A robot's tool flange is clamped to the end of a 20 mm shaft. Half of the flange's hub is cut away at the top, and a separate cap closes it round the shaft.

Datum: the shaft's axis, with x = 0 at the hub's split face; the cap lies toward -x.
- The cut-out is 14 mm high, in a hub 34 mm in diameter. The flange below it is 45 mm across.
- Two M5 threads in the hub run along x at y = ±13, 6.5 mm below the hub's top. Their screws pull about 4 kN each.
- A key carries the torque. The cap must stop the flange from sliding off under 450 N.
- It must come off with the tool in place.
- 300 a year, dry hall.

Grip first: two screws at 4 kN press the shaft with 8 kN on both sides, so at a friction of 0.1 they hold 2 x 8 x 0.1 = 1.6 kN, against the 450 N asked.

The cap is 13 mm high, leaving 1 mm below it in the cut-out. It stops 1 mm short of the split face, so the screws load the shaft and not the hub. Behind the shaft the strap is 6 mm thick, and the ears under the screw heads are 5 mm.

The heads need room where the strap runs past them. Full-height pockets would cut it nearly through, so I mill round scallops of 9 mm, which leave 2 mm of strap whole above and below. About 29 mm² remains there, or 140 MPa in plain tension, and the screw's offset adds a good deal of bending. That calls for quenched and tempered 42CrMo4, nickel-plated.

CAD program (build123d, mm):

```python
"""Clamp cap. The screws' heads lie in scallops, which leave the strap whole above and below them."""

from build123d import *

DOWN = (Align.CENTER, Align.CENTER, Align.MAX)
SHAFT_D = 20
HUB_D = 34
CAP_H = 13
CAP_W = 24
CAP_GAP = 1
CAP_SEAT = 6
CAP_R = 16
CAP_SCREW_Y = 13
CAP_HOLE, CAP_HEAD_ROOM = 5.2, 9


def rear(y, z, x):
    """A place on an upright face that looks toward +x."""
    return Plane((x, y, z), (0, 1, 0), (1, 0, 0)).location


def front(y, z, x):
    """A place on an upright face that looks toward -x."""
    return Plane((x, y, z), (0, -1, 0), (-1, 0, 0)).location


def drill(places, d, depth, lead=0):
    """Round holes, with a 45 degree lead-in or countersink."""
    with Locations(*places):
        Cylinder(d / 2, depth, align=DOWN, mode=Mode.SUBTRACT)
        if lead:
            Cone(d / 2, d / 2 + lead, lead, align=DOWN, mode=Mode.SUBTRACT)


def rounded(corners):
    """A polygon from (x, y, radius) corners."""
    with BuildSketch() as outline:
        Polygon(*[c[:2] for c in corners], align=None)
        for x, y, radius in corners:
            if radius:
                fillet(outline.vertices().sort_by_distance((x, y, 0))[0], radius)
    face = outline.sketch.face()
    return face if face.normal_at().Z > 0 else -face


def window(x0, x1, y0, y1, radius):
    return rounded([(x0, y0, radius), (x1, y0, radius), (x1, y1, radius), (x0, y1, radius)])


def cap_outline():
    with BuildSketch() as outline:
        Circle(CAP_R)
        Rectangle(HUB_D, CAP_W, mode=Mode.INTERSECT)
        add(window(-CAP_SEAT, 0, -HUB_D / 2, HUB_D / 2, 0))
        fillet([outline.vertices().sort_by_distance((-CAP_SEAT, side * CAP_W / 2, 0))[0] for side in (-1, 1)], 2)
        add(window(-CAP_GAP, HUB_D, -HUB_D, HUB_D, 0), mode=Mode.SUBTRACT)
        Circle(SHAFT_D / 2, mode=Mode.SUBTRACT)
    return outline.sketch


with BuildPart() as cap:
    extrude(cap_outline(), CAP_H)
    drill([rear(y, CAP_H / 2, -CAP_SEAT) for y in (-CAP_SCREW_Y, CAP_SCREW_Y)], CAP_HEAD_ROOM, CAP_R)
    drill([front(y, CAP_H / 2, -CAP_SEAT) for y in (-CAP_SCREW_Y, CAP_SCREW_Y)], CAP_HOLE, CAP_SEAT)

result = cap.part
```
